Fingers set the height of a 25 g lathe tool holder with this knob, and lift the holder by it. It turns on an upright M3 stud with 0.5 mm pitch, but has no thread of its own. All heights count from its foot face.

- A steel collar, 7 mm across, closes the foot. Its 4.9 mm knurled hub reaches 2.2 mm up inside and must be held fast.
- Above the hub goes a nylon washer, 5 mm across and 0.7 to 0.9 mm thick, that rubs on the stud. It must turn with the knob and never press on the hub.
- The stud reaches up to 10.4 mm.
- Two clamping screws with 5.6 mm heads stand 9.15 mm from the axis; a screwdriver must get at them.
- There is room for 18 mm of height.

Turning takes up to 0.15 N m, with oily fingers, and settings go down to 0.02 mm. Yearly need: 500.

Since the collar carries thread and wear, the knob can be 6061-T6 aluminium, turned from bar and anodised red to be found easily.

One 4.8 mm recess, 3.4 mm deep, grips both hub and washer by their rims. With the thickest washer 0.3 mm still separates them. The 7 mm foot leaves 1.1 mm of wall round the press fit. Above, a plain 3.2 mm bore clears the stud and ends at 11 mm, 0.6 mm beyond its tip; being blind, it keeps chips out.

The head is 7.3 mm across, so 0.15 N m asks 21 N from each of two fingers. A diamond knurl 0.25 mm deep gives them hold in oil. A setting of 0.02 mm is 0.9 mm of movement at this rim. The head also stays 2.7 mm clear of the screw heads.

Below it, a 5 mm neck with 30° shoulders gives fingertips an edge to lift by, and a profiling tool can reach it. Total height is 14.5 mm.

CAD program (FreeCAD, mm):

```python
"""Lock knob."""

import FreeCAD as App
import Part
from FreeCAD import Vector
from math import ceil, pi, radians, tan

COLLAR_D = 7
HUB_HEIGHT = 2.2
RING_HEIGHT = 0.8
RING_ROOM = 0.4  # to the hub: the ring is pressed into the knob, and turns with it by its rim
KNOB_HEIGHT = 14.5
FOOT_D, FOOT_HEIGHT, FOOT_CHAMFER = COLLAR_D, 3.7, 0.15
NECK_D, NECK_FILLET, SHOULDER_ANGLE = 5, 0.5, 30
GRIP_D, GRIP_HEIGHT, GRIP_CHAMFER = 7.3, 5, 0.6
GRIP_Z = KNOB_HEIGHT - GRIP_HEIGHT
KNURL_TEETH, KNURL_DEPTH = 24, 0.25  # 45 degree diamond knurl
KNURL_PITCH = pi * GRIP_D / KNURL_TEETH
RECESS_D, RECESS_DEPTH = 4.8, HUB_HEIGHT + RING_ROOM + RING_HEIGHT  # bored, grips ring and hub
RECESS_CHAMFER = 0.2  # leads the ring in
BORE_D, BORE_DEPTH = 3.2, 11  # clears the stud

ORIGIN, Z_AXIS = Vector(0, 0, 0), Vector(0, 0, 1)


def knob_profile():
    """Half of the knob's section, as (radius, z)."""
    slope = tan(radians(SHOULDER_ANGLE))
    foot, neck, grip = FOOT_D / 2, NECK_D / 2, GRIP_D / 2
    recess, bore = RECESS_D / 2, BORE_D / 2
    return [(0, BORE_DEPTH), (bore, BORE_DEPTH), (bore, RECESS_DEPTH), (recess, RECESS_DEPTH),
            (recess, RECESS_CHAMFER), (recess + RECESS_CHAMFER, 0),
            (foot - FOOT_CHAMFER, 0), (foot, FOOT_CHAMFER),
            (foot, FOOT_HEIGHT), (neck, FOOT_HEIGHT + (foot - neck) * slope),
            (neck, GRIP_Z - (grip - neck) * slope), (grip, GRIP_Z),
            (grip, KNOB_HEIGHT - GRIP_CHAMFER), (grip - GRIP_CHAMFER, KNOB_HEIGHT), (0, KNOB_HEIGHT)]


def knurl_grooves():
    """The crossed grooves of the knurl: a sleeve round the head, less the pyramids that stay."""
    root, side = GRIP_D / 2 - KNURL_DEPTH, KNURL_PITCH * 2 / 3
    tooth = Part.makeWedge(
        -side / 2, root - KNURL_DEPTH / 4, -side / 2, 0, 0,
        side / 2, root + 1.25 * KNURL_DEPTH, side / 2, 0, 0,
    ).rotated(ORIGIN, Vector(0, 1, 0), 45)
    teeth = [
        tooth.rotated(ORIGIN, Z_AXIS, (n + 2 * m) * 180 / KNURL_TEETH)
        .translated(Vector(0, 0, GRIP_Z + n * KNURL_PITCH / 2))
        for n in range(ceil(2 * GRIP_HEIGHT / KNURL_PITCH))
        for m in range(KNURL_TEETH)
    ]
    base, height = Vector(0, 0, GRIP_Z - KNURL_PITCH), GRIP_HEIGHT + 2 * KNURL_PITCH
    sleeve = Part.makeCylinder(GRIP_D, height, base).cut(Part.makeCylinder(root, height, base))
    return sleeve.cut(teeth)


points = [Vector(r, 0, z) for r, z in knob_profile()]
knob = Part.Face(Part.makePolygon(points + points[:1])).revolve(ORIGIN, Z_AXIS, 360)
neck_edges = [
    e for e in knob.Edges
    if isinstance(e.Curve, Part.Circle) and abs(e.Curve.Radius - NECK_D / 2) < 1e-6
]
knob = knob.makeFillet(NECK_FILLET, neck_edges)
# a third of a tooth, so that the seam runs clear of the tips of the knurl
knob = knob.rotated(ORIGIN, Z_AXIS, 360 / KNURL_TEETH / 3)

result = knob.cut(knurl_grooves())
Part.show(result)
```
